The turret turns on a robot's base and carries its shoulder drive. Datum: the turning axis at the underside; x forward, y toward the arm, z up, in mm.

- Below: reducer spigot 168 x 8, 12 M6 on 182, a 6 mm dowel. A fixed rim, radius 110 to 115, rises 3 above the datum. Grease leaves the reducer at y -65.
- Shoulder reducer: axis x 60, z 155; face y 60; body 128, 12 M6 on 144, a 6 mm dowel; peak 410 N m.
- Its motor projects past y -60 under a 134 x 98 cover at x 42, four M4.
- Cable gland: face y 60, x -14, z 62; bore 32, three M4 on 45. Plugs behind it must be reachable.
- Wires enter along the axis; one bundle is tied near the motor.
- Stop pins in 28 mm sleeves: one on the base, radius 143 (3 kN); two on the arm, 114 and 142 from its axis, up to 5.5 kN.
- Each axis is zeroed by a 5 mm key in facing slots: the base's lies at -135 degrees round the turning axis, the upright arm's straight below the shoulder axis.
- Indoors, IP40; 1,000 a year.

Two large machined seats at right angles, with room for a motor and plugs between them, call for a hollow casting. At this volume sand-cast A356 needs only a pattern and one core.

A 248 mm disc covers the fixed rim. Its underside has a groove 10 mm wide and 4 mm deep, in which the rim runs with 1 mm above it as a labyrinth. From the disc rises a barrel of 83 mm radius round the shoulder axis, with a sloping buttress behind that also serves as the rear stop face. The side walls are about 7 mm.

The far side has two openings: one for the motor, and a hatch of 110 x 46 mm opposite the gland for the plugs.

Two lugs meet the other pins. The shoulder lug is 39 mm wide and 23 mm thick at its tip. It has a 9 mm blend and a thicker wall behind it, so that the blow spreads into the barrel. Both dowels lie in short slots, because the reducers' bodies already centre the joints. A drilled way leads grease to a plug in the disc's rim.

CAD program (build123d, mm):

```python
"""Turret. The origin lies on the turning axis at the base's underside, 270 mm below the brief's datum: z here is the brief's z plus 270."""

import math
from collections import namedtuple
from functools import cache
from build123d import *

Holes = namedtuple("Holes", "face points d depth kind", defaults=["drill"])  # kind: drill, tap, ream, or a dowel's slot, which points at the face's origin
Bore = namedtuple("Bore", "face d depth lead", defaults=[0])  # lead: the chamfer at its mouth
Flat = namedtuple("Flat", "face w h r rise", defaults=[0, 9])  # a milled face; all up to rise above it is cut away
Notch = namedtuple("Notch", "face angle inner outer depth")  # a radial key slot; at zero a 5 mm key slides into the slots of both links
PITCH = {3: 0.5, 4: 0.7, 5: 0.8, 6: 1, 8: 1.25, 12: 1.75}
RUN_OUT = 2.5  # pitches of drilled hole under a thread
DOWN = (Align.CENTER, Align.CENTER, Align.MAX)


def top(z, x=0, y=0):
    return Plane((x, y, z), (1, 0, 0), (0, 0, 1))


def under(z, x=0, y=0):
    return Plane((x, y, z), (1, 0, 0), (0, 0, -1))


def near(y, x=0, z=0):
    return Plane((x, y, z), (-1, 0, 0), (0, 1, 0))


def far(y, x=0, z=0):
    return Plane((x, y, z), (1, 0, 0), (0, -1, 0))


def polar(r, angle, centre=(0, 0)):
    return centre[0] + r * math.cos(math.radians(angle)), centre[1] + r * math.sin(math.radians(angle))


def ring(pcd, count, start=0):
    return [polar(pcd / 2, start + 360 * k / count) for k in range(count)]


def corners(w, h, x=0, y=0):
    return [(x + a * w / 2, y + b * h / 2) for a, b in ((1, 1), (-1, 1), (-1, -1), (1, -1))]


def tangent_angle(centre, r, point, side):
    """The angle round a circle at which a straight from the point touches it."""
    dx, dy = point[0] - centre[0], point[1] - centre[1]
    return math.degrees(math.atan2(dy, dx) + side * math.acos(r / math.hypot(dx, dy)))


SHOULDER_X, SHOULDER_Z = 60, 425  # the shoulder axis J2, from the turning axis J1 and the base's underside
DRAFT = 1.1  # of the sand castings
STOCK = 2.5  # on their machined faces
BLEND = 7  # where barrel and buttress rise from the disc
ZERO_KEY = 5  # the slots by which each axis is zeroed
Motor = namedtuple("Motor", "side pilot pilot_h pcd screw flange shaft shaft_l key stator brake encoder")
MOTOR_750 = Motor(80, 70, 3, 90, 6, 8, 19, 35, 6, 84, 32, 24)
Cycloidal = namedtuple("Cycloidal", "body flange pcd screw back out out_pcd out_screw hub seal spigot rear_pcd adapter motor ports")
J2_UNIT = Cycloidal(128, 158, 144, 6, 46, 122, 110, 6, 30, 47, 74, 112, 10, MOTOR_750, 180)
CASE_SCREWS = 12
CORD = 1.5
GROOVE_H = 1.15
PORT_RING = 7
J1_BODY = 168
J1_PILOT_H = 8
J1_CASE_PCD = 182
J1_CASE_POINTS = ring(J1_CASE_PCD, CASE_SCREWS, 15)
SLOT_PLAY, SLOT_TRAVEL = 0.04, 1  # a pilot or a first dowel centres each link; the dowel that clocks it lies in a slot, so their distance may stray
Bracket = namedtuple("Bracket", "t w foot leg screws")  # bent to a radius of t; the wires are tied to the back of its leg
TIE_BRACKET = Bracket(2, 22, 17, 30, [(-6, 10.5), (6, 10.5)])


def bracket_taps(face, bracket=TIE_BRACKET, depth=10.5):
    return Holes(face, bracket.screws, 4, depth, "tap")


LIP_OUT = 115
GREASE_OUT_R = 65
J1_ZERO_ANGLE = -135
SIDE_Y = 58
SEAT_Y = 60
DISC_R, DISC_LO, DISC_RIM, DISC_HI = 124, 270, 291, 297
BARREL_R, BUTTRESS_R, TURRET_FRONT, HEEL, TURRET_WALL = 83, 114, 102, (-123, 328), 7
LUG_L, LUG_BLEND = 44, 9  # the stop lugs, from their tips to well inside the wall
J1_LUG_X, J1_LUG_Z, J1_LUG_H, J1_LUG_TIP, J1_LUG_FLANK, J1_LUG_BLEND = 152, 280.5, 18, 13, 11, 16
J2_LUG_R = 117
J2_LUG_ANGLE = -21
J2_LUG_TIP = 23
J2_LUG_FLANK = 10
J2_LUG_FAR, J2_LUG_NEAR, J2_LUG_PAD = 8, 47, 9  # it ends well short of the pin's root, and the barrel's wall is thicker behind it
J2_LUG_FACE = Plane((SHOULDER_X, J2_LUG_FAR, SHOULDER_Z), Vector(1, 0, 0).rotate(Axis.Y, -J2_LUG_ANGLE), (0, 1, 0))
TURRET_GLAND = near(SEAT_Y, -14, 332)
GLAND_D = 56
CLAW_D = 32
GLAND_POINTS = ring(45, 3, 90)
J2_SEAT = Bore(near(SEAT_Y, SHOULDER_X, SHOULDER_Z), J2_UNIT.body, 22, 0.8)
J2_TAPS = Holes(J2_SEAT.face, ring(J2_UNIT.pcd, CASE_SCREWS, 15), J2_UNIT.screw, 15, "tap")
J2_DOWEL = Holes(J2_SEAT.face, ring(J2_UNIT.pcd, 1), 6, 7, "slot")
J1_SEAT = Bore(under(DISC_LO), J1_BODY, J1_PILOT_H + 0.2, 0.8)
J1_TAPS = Holes(J1_SEAT.face, J1_CASE_POINTS, 6, 15, "tap")
J1_DOWEL = Holes(J1_SEAT.face, ring(J1_CASE_PCD, 1), 6, 7, "slot")
LABYRINTH_W, LABYRINTH_H, LABYRINTH_R = 10, 4, LIP_OUT + 1
OUTLET_RING = Holes(under(DISC_LO + J1_SEAT.depth, 0, -GREASE_OUT_R), [(0, 0)], PORT_RING + 2 * CORD, GROOVE_H - 0.2)  # the grease outlet of J1
OUTLET_RISER = Holes(OUTLET_RING.face, [(0, 0)], 4, 6)
OUTLET_SPOT = Holes(far(-DISC_R, 0, 283), [(0, 0)], 11, 7)
OUTLET_TAP = Holes(OUTLET_SPOT.face.offset(-OUTLET_SPOT.depth), [(0, 0)], 6, 9, "tap")
OUTLET_WAY = Holes(OUTLET_TAP.face, [(0, 0)], 5, DISC_R - OUTLET_SPOT.depth - GREASE_OUT_R + 1)
TURRET_ZEROS = Notch(J1_SEAT.face, -J1_ZERO_ANGLE, LABYRINTH_R + 1.5, DISC_R + 6, 6), Notch(J2_SEAT.face, -90, 80, 108, 5)
Cover = namedtuple("Cover", "w h r depth edge screws screw ear round_end race", defaults=[0, False, 0])  # screws: x, y and the way their notch opens
SHOULDER_COVER = Cover(134, 98, 12, 83, 6, [(x, s * 53, s * 90) for s in (1, -1) for x in (-40, 40)], 4, 6)
SHOULDER_FACE = far(-SEAT_Y, SHOULDER_X - 18, SHOULDER_Z)
SHOULDER_WINDOW, TURRET_THROAT = (SHOULDER_COVER.w - 10, SHOULDER_COVER.h - 8, 16), 80
SHOULDER_TAPS = Holes(SHOULDER_FACE, [s[:2] for s in SHOULDER_COVER.screws], 4, 9, "tap")
SHOULDER_TIE = bracket_taps(Plane((-8, -SEAT_Y, 400), (-1, 0, 0), (0, -1, 0)))
HATCH_FACE = far(-SEAT_Y, -7, 333)  # opposite the gland; it lays open the cable's plugs and the tie of the wires that rise along the turning axis
HATCH_WINDOW = (110, 46, 12)
HATCH_LID = (140, 56, 8)
HATCH_PAD = Flat(Plane(HATCH_FACE * Pos(0, 4)), HATCH_LID[0] + 4, HATCH_LID[1] + 12, HATCH_LID[2] + 2)
HATCH_TAPS = Holes(HATCH_FACE, corners(126, 36), 4, 9, "tap")


def dowel_slot(holes):
    (x, y), = holes.points
    with BuildSketch(holes.face) as sketch:
        with Locations((x, y)):
            SlotCenterToCenter(SLOT_TRAVEL, holes.d + SLOT_PLAY, math.degrees(math.atan2(y, x)))
    return sketch.sketch


def drill(*patterns):
    for holes in patterns:
        if holes.kind == "slot":
            extrude(dowel_slot(holes), -holes.depth, dir=holes.face.z_dir, mode=Mode.SUBTRACT)
            continue
        with Locations(holes.face), Locations(*holes.points):
            Cylinder(holes.d / 2, holes.depth, align=DOWN, mode=Mode.SUBTRACT)
            if holes.kind == "tap":
                Cylinder((holes.d - PITCH[holes.d]) / 2, holes.depth + RUN_OUT * PITCH[holes.d], align=DOWN, mode=Mode.SUBTRACT)
            if holes.kind == "ream":
                Cylinder(holes.d / 2 - 0.1, holes.depth + 1, align=DOWN, mode=Mode.SUBTRACT)


def bore(*seats):
    for seat in seats:
        with Locations(seat.face):
            Cylinder(seat.d / 2, seat.depth, align=DOWN, mode=Mode.SUBTRACT)
            if seat.lead:
                Cone(seat.d / 2, seat.d / 2 + seat.lead, seat.lead, align=DOWN, mode=Mode.SUBTRACT)


def mill(*flats):
    for flat in flats:
        extrude(panel(flat.face, flat.w, flat.h, flat.r), flat.rise, mode=Mode.SUBTRACT)


def panel(face, w, h, r=0):
    with BuildSketch(face) as sketch:
        RectangleRounded(w, h, r) if r else Rectangle(w, h)
    return sketch.sketch


def disc(face, d):
    with BuildSketch(face) as sketch:
        Circle(d / 2)
    return sketch.sketch


def outline(points, face=Plane.XZ):
    """A polygon; a third number rounds that corner."""
    with BuildSketch(face) as sketch:
        with BuildLine():
            Polyline(*[p[:2] for p in points], close=True)
        make_face()
        for x, y, r in [p for p in points if len(p) == 3]:
            fillet(sketch.vertices().sort_by_distance((x, y))[0], r)
    return sketch.sketch


def drafted(sketch, half, edge=0, parting=Plane.XZ):
    """A body drawn to both sides of its parting, with draft and rounded edges."""
    with BuildPart() as body:
        extrude(sketch, half, taper=DRAFT)
        if edge:
            fillet(max(body.faces(), key=lambda f: abs(parting.to_local_coords(f.center()).Z)).edges(), edge)
        mirror(about=parting)
    return body.part


def notch(*notches):
    for slot in notches:
        with BuildSketch(slot.face) as sketch:
            with PolarLocations((slot.inner + slot.outer) / 2, 1, slot.angle):
                SlotOverall(slot.outer - slot.inner, ZERO_KEY)
        extrude(sketch.sketch, -slot.depth, dir=slot.face.z_dir, mode=Mode.SUBTRACT)


def gland_seat(face):
    """The gland's bore, and the threads for its screws."""
    return Bore(face, CLAW_D, 10, 0.5), Holes(face, GLAND_POINTS, 4, 9, "tap")


def turret_outline(wall=0):
    centre, r, floor = (SHOULDER_X, SHOULDER_Z), BARREL_R - wall, DISC_LO + 3 + 2 * wall
    heel, chest = (HEEL[0] + wall, HEEL[1] - wall / 3), TURRET_FRONT - wall
    chin, nape = (chest, SHOULDER_Z - math.sqrt(r**2 - (chest - SHOULDER_X) ** 2)), polar(r, tangent_angle(centre, r, heel, -1), centre)
    with BuildSketch(Plane.XZ) as sketch:
        with BuildLine():
            Polyline(nape, heel, (heel[0], floor), (chest, floor), chin)
            ThreePointArc(chin, polar(r, 45, centre), nape)
        make_face()
        fillet(sketch.vertices().sort_by_distance(chin)[0], 25 + wall)
    return sketch.sketch


def lug_outline(face, tip_r, tip, flank):
    root = tip / 2 + LUG_L * math.tan(math.radians(flank))
    return outline([(tip_r - LUG_L, -root), (tip_r, -tip / 2, 5), (tip_r, tip / 2, 5), (tip_r - LUG_L, root)], face)


@cache
def turret_skin():
    with BuildPart() as skin:
        add(drafted(turret_outline(), SIDE_Y, 12))
        with BuildSketch(top(DISC_LO)):  # the buttress follows the disc
            with Locations((-100, 0)):
                Rectangle(100, 140)
            Circle(BUTTRESS_R, mode=Mode.SUBTRACT)
        extrude(amount=150, mode=Mode.SUBTRACT)
        revolve(outline([(0, DISC_LO), (DISC_R, DISC_LO), (DISC_R, DISC_RIM, 2), (0, DISC_HI)]))
        fillet(skin.edges(Select.NEW), BLEND)
        for face, d in ((far(0, SHOULDER_X, SHOULDER_Z), J2_UNIT.flange), (far(0, TURRET_GLAND.origin.X, TURRET_GLAND.origin.Z), GLAND_D + 4)):
            extrude(disc(face.reverse(), d), SEAT_Y + STOCK, taper=DRAFT)
        extrude(panel(SHOULDER_FACE.offset(-SEAT_Y), SHOULDER_COVER.w + 4, SHOULDER_COVER.h + 25, 27), SEAT_Y + STOCK, taper=DRAFT)
        extrude(panel(HATCH_PAD.face.offset(-8), HATCH_PAD.w, HATCH_PAD.h, HATCH_PAD.r), 8 + STOCK, taper=DRAFT)
        with BuildSketch(mode=Mode.PRIVATE) as plan:
            add(lug_outline(top(0), J1_LUG_X, J1_LUG_TIP, J1_LUG_FLANK))
            Circle(DISC_R - 0.5)
            fillet(plan.vertices().group_by(Axis.X)[-3], J1_LUG_BLEND)
        add(drafted(panel(far(0, J1_LUG_X - LUG_L / 2, J1_LUG_Z), LUG_L + 2, J1_LUG_H, 5), LUG_L) & extrude(top(J1_LUG_Z) * plan.sketch, J1_LUG_H, both=True, mode=Mode.PRIVATE))
        with BuildPart():
            lug = extrude(lug_outline(J2_LUG_FACE, J2_LUG_R, J2_LUG_TIP, J2_LUG_FLANK), J2_LUG_NEAR - J2_LUG_FAR, taper=DRAFT)
            fillet(lug.faces().filter_by(Plane.XZ).edges(), 3)
        fillet(skin.edges(Select.NEW), LUG_BLEND)
    return skin.part


def shoulder_window(z):
    """The opening under the J2 motor's cover, with a land for the tie bracket."""
    with BuildSketch(SHOULDER_FACE.offset(z)) as sketch:
        RectangleRounded(*SHOULDER_WINDOW)
        with Locations((-SHOULDER_WINDOW[0] / 2, -SHOULDER_WINDOW[1] / 2)):
            RectangleRounded(2 * TIE_BRACKET.w + 2, 2 * TIE_BRACKET.foot + 2, 4, mode=Mode.SUBTRACT)
    return sketch.sketch


@cache
def turret_room():
    with BuildPart() as room:
        extrude(turret_outline(TURRET_WALL + 1), SIDE_Y - TURRET_WALL, both=True)
        fillet(room.edges().filter_by(Axis.Y, reverse=True), 5)
        extrude(disc(top(DISC_LO), 2 * (BUTTRESS_R - TURRET_WALL - 1)) + panel(top(DISC_LO, 100), 200, 140), 300, mode=Mode.INTERSECT)
        extrude(disc(J2_SEAT.face, J2_UNIT.flange), -J2_SEAT.depth + 1, mode=Mode.SUBTRACT)
        extrude(panel(J2_LUG_FACE.offset(-J2_LUG_FAR) * Pos(BARREL_R, 0), 2 * (TURRET_WALL + J2_LUG_PAD), BARREL_R), SIDE_Y, mode=Mode.SUBTRACT)
        extrude(disc(J2_SEAT.face.offset(10), J2_SEAT.d - 2 * STOCK), -40)
        extrude(shoulder_window(10), -30)
        extrude(panel(HATCH_FACE.offset(10), *HATCH_WINDOW), -30)
        extrude(disc(top(DISC_LO - 12), TURRET_THROAT), 40)
    return room.part


gland, taps = gland_seat(TURRET_GLAND)
with BuildPart() as turret:
    add(turret_skin())
    add(turret_room(), mode=Mode.SUBTRACT)
    mill(Flat(near(SEAT_Y, 40, 420), 240, 238, 0, 4), Flat(SHOULDER_FACE, 160, 160), HATCH_PAD)
    bore(J1_SEAT, J2_SEAT, gland)
    extrude(disc(top(DISC_LO), 2 * LABYRINTH_R) - disc(top(DISC_LO), 2 * (LABYRINTH_R - LABYRINTH_W)), LABYRINTH_H, mode=Mode.SUBTRACT)
    drill(J1_TAPS, J1_DOWEL, J2_TAPS, J2_DOWEL, SHOULDER_TAPS, SHOULDER_TIE, HATCH_TAPS, OUTLET_RING, OUTLET_RISER, OUTLET_SPOT, OUTLET_TAP, OUTLET_WAY, taps)
    notch(*TURRET_ZEROS)

result = turret.part
```
